- One of two side straps of a yoke that lets a spray nozzle wobble.
- Datum: the pivot axis, y forward.
- The strap runs between a front plate, whose rear face is at y 45, and a tail plate, whose front face is at y -175. Both plates are welded to it.
- It turns on a shoulder screw, 11.96 in diameter with a 12 mm long shoulder, in the end of a pivot block.
- Load: 0.98 kN across the nozzle's tip at y 357, held by a ball joint at y -215.
- Motion: 4 degrees each way, some 80 times a minute, amid wet concrete.
- 80 a year.

With the load in the strap's plane, the pivot hole is the weakest place. The tip's load makes 0.98 x 0.357 = 0.35 kN m there, half of it in each strap. A strap 44 wide and 10 thick with a 14 mm hole sees about 56 MPa. Square to that, the pivot block pushes one strap sideways with 2.6 kN. Only the tip's load holds the front plate, so both straps sway with it, and the pushed one bends most at its rear weld: 93 N m on a section of 44 x 10 x 10 / 6 = 733 mm3, or roughly 125 MPa. At the hole it bends with up to 74 N m, on the 30 x 10 x 10 / 6 = 500 mm3 that the hole leaves: roughly 150 MPa. All three are low beside the 355 MPa at which the steel yields. A fillet weld endures only some 50 MPa of swing, though, so no more than 0.4 kN of the load may come and go with every wobble; the rest must be steady weight. The wobble itself just keeps within that: were the whole load a mass of 100 kg at the tip, swinging it 25 mm each way 80 times a minute would take 0.175 kN to either side, or 0.35 kN in all.

The 10 mm thickness also suits the screw: its 12 mm shoulder stands proud, so it cannot clamp the strap and stop it from turning. It turns in a pressed-in bronze bush, 12 x 14 x 10, flush with both faces of the strap and greased when the screw is fitted. With steel on bare steel, wet grit would wear the hole itself oval under 1.3 kN, or 11 MPa. Now it wears the bush: a worn bush can be changed, a welded strap cannot. The hole is drilled and reamed to 14 H7, since a laser-cut bore would be too rough for a press fit.

The rest is a plain 220 mm rectangle, laser-cut from S355 plate. Its square ends butt on the two plates, and the yoke is painted after welding, with the hole masked, since paint would spoil the bush's seat. The bush goes in last; its bore closes to 12 there, which leaves the screw 0.04 mm of play.

The model, in CadQuery:

```python
"""Yoke strap."""

import cadquery as cq

WOBBLE_ARM = 215

result = (
    cq.Workplane("XY")
    .box(44, 5 + WOBBLE_ARM, 10, centered=(True, False, False))
    .translate((0, 40 - WOBBLE_ARM, 0))
    # reamed for a pressed-in bronze bush, 12 x 14 x 10
    .cut(cq.Workplane("XY").circle(14 / 2).extrude(10))
)
```
